A laser scanner and four drop sensors look out of a robot's base through a slot in its drum, and the slot has to be closed against dust and splashes without blocking their infrared light. The drum's inside radius is 275 mm. The slot is 14 mm high and runs 64 degrees to each side of the front. Behind the drum there is 8 mm free above the slot, 10 mm below it and 7 mm in depth. Disinfectant mist settles on the outside and is wiped off. No load beyond a wiping hand; 20 a year.

Black acrylic that passes infrared hides the sensors and lets them see. I put it inside the drum, where it can be bonded all round the slot and wiping presses on its outer face only in the opening.

It laps the slot by 7 mm above and below, which makes it 28 mm high and fits the 8 and 10 mm that are free. At each end it runs 2 degrees further, about 10 mm. A thickness of 2 mm leaves 5 mm of depth spare.

The strip is laser-cut flat and bent hot over a form to a 275 mm outside radius. Sprung in cold, it would keep a stress of about 3,200 MPa × 1 / 274 = 12 MPa for life and pull at its bond, and acrylic under stress crazes when disinfectant reaches it.

CAD program (build123d, mm):

```python
"""Scanner window. Black acrylic that passes the infrared light of scanner and drop sensors."""

from build123d import *

SKIN = 1.52
BASE_R = 282
LINER_R = BASE_R - 5.5
SCAN_H = 14
SCAN_HALF = 64
SCAN_T = 2
SCAN_LAP = 7


def outline(points, plane=Plane.XZ):
    """A sketch through points (x, y), or (x, y, radius) where the corner is round."""
    with BuildSketch(plane) as sketch:
        with BuildLine():
            Polyline(*[p[:2] for p in points], close=True)
        make_face()
        for x, y, radius in (p for p in points if len(p) == 3):
            fillet(sketch.vertices().sort_by_distance((x, y, 0))[0], radius)
    return sketch.sketch


def sector(r, t, z0, z1, first, last):
    """The section of a rolled wall at its first bearing, and the angle that it is turned through."""
    return dict(profiles=outline([(r - t, z0), (r, z0), (r, z1), (r - t, z1)], Plane.YZ.rotated((0, 0, first + 180))), axis=Axis.Z, revolution_arc=last - first)


with BuildPart() as window:
    revolve(**sector(LINER_R - SKIN, SCAN_T, 0, SCAN_H + 2 * SCAN_LAP, -SCAN_HALF - 2, SCAN_HALF + 2))

result = window.part
```
